- Holds a signal bulb in a hollow stub on a model engine's head, so that it lights a window inside.
- Stub: ABS, 16 mm outside at its open end, growing 1 degree per side; bore 12 mm. Only its last 8.5 mm are free.
- Lamp: a bought socket, 7 mm across and 9 mm long, with two solder tags 3 mm long and 2.4 mm apart at the back. The bulb is 4.8 mm thick and stands 8 mm out of the socket.
- The bulb's tip should reach 7 to 8 mm into the stub.
- Two leads, 1.1 mm each, leave at the back.
- A teacher pulls the holder off by hand to change the bulb, and pushes it on again. No tools, no loose parts.
- No light may leak to the sides. 10,000 a year.

A push fit that is pulled off for years wants a soft material, so the holder is a black TPE cup, moulded in one piece. Black also keeps the light in.

Its mouth follows the stub's taper, 0.4 mm smaller in diameter. That stretches it by about 2.5 %, which TPE takes for good and a rigid cup would not. After 8.5 mm a ledge meets the stub's end and sets the depth.

Inside, a sleeve of 6.6 mm bore grips 6 mm of the 7 mm lamp socket, which stops on a shoulder 18 mm from the mouth. The bulb's tip then lies 1 mm inside the mouth, 7.5 mm into the stub. Behind the shoulder is room for the solder tags, and the leads pass a 3.5 mm hole.

The outer wall is about 1.2 to 2.4 mm thick. Whether its soft rim folds back far enough for fingers to turn the bulb is to be tested.

The model, in CadQuery:

```python
"""Lamp holder. Its mouth lies on z = 0. It grips the head's socket, and a sleeve inside grips the lamp's."""

from math import radians, tan
import cadquery as cq

DRAFT = 1
PORT_R = 10.5
SOCKET_D = 16
SOCKET_END = 19
CUP_D, CUP_END_D, CUP_L, CUP_WALL = 19.6, 15, 24.5, 2
SHELL_D = 7
LEAD_HOLE = 3.5
CUP_SHELL_Z = 18


def slope(degree):
    return tan(radians(degree))


def turned(*profile):
    """A solid of revolution about z from (radius, z) corners."""
    return cq.Workplane("XZ").polyline(profile).close().revolve(360, (0, 0, 0), (0, 1, 0))


grip, floor, bore, sleeve = SOCKET_END - PORT_R, CUP_L - CUP_WALL, SHELL_D / 2 - 0.2, CUP_SHELL_Z - 6
seat = SOCKET_D / 2 - 0.2
cup = turned(
    (seat + grip * slope(DRAFT), 0), (CUP_D / 2, 0), (CUP_END_D / 2, CUP_L), (4.2, CUP_L), (4, CUP_L - 0.6), (LEAD_HOLE / 2, CUP_L - 0.6), (LEAD_HOLE / 2, floor),
    (bore - 0.8, CUP_SHELL_Z), (bore, CUP_SHELL_Z), (bore, sleeve), (bore + 1.1, sleeve), (bore + 1.2, floor), (CUP_END_D / 2 - 1.6, floor),
    (seat - 1.2, grip), (seat, grip))
cup = cup.faces(">Z").edges(cq.selectors.RadiusNthSelector(-1)).fillet(1)

result = cup
```
